Five seams on a robot's forearm and wrist each have a ring of eight radial screws that must be hidden and kept from wiping water, yet reached for service without tools for the cover. The heads lie 0.2 mm under the floor of a groove that is 67 mm in diameter and 5.5 mm wide in a 70 mm skin; on three of the seams one flank is open, and a turning housing passes 0.5 mm from the groove's edge. That comes to 1,000 covers a year.

A cover that comes off by hand and leaves no screw of its own can be a stretched rubber ring. I mould it in NBR, which stands the grease and cleaners round a joint.

Its bore is 65.6 mm, 2% under the groove, so it grips by its own pull. That matters on the seams with an open flank, where nothing else keeps it from creeping toward the turning housing. For the same reason it is exactly 5.5 mm wide and no more. It is 2.5 mm thick in a groove 1.5 deep, so once stretched it stands about 1 mm out of the skin, enough for a thumb to roll it off. The two outer corners have 0.6 mm radii, so that a cloth or sleeve slides over them.

The model, in CadQuery:

```python
"""Small band."""

import cadquery as cq

BAND_PROUD, BAND_STRETCH = 0.3, 0.02  # the band's bore is 2 % under its groove

d = 70
band_wide = 5.5
groove_d = 67

inner, outer, high = round(groove_d * (1 - BAND_STRETCH) - 0.1, 1), d + 2 * BAND_PROUD, band_wide

result = (
    cq.Workplane("XY")
    .circle(outer / 2)
    .extrude(high)
    .edges("%CIRCLE")
    .fillet(0.6)
    .faces(">Z")
    .workplane()
    .hole(inner)
)
```
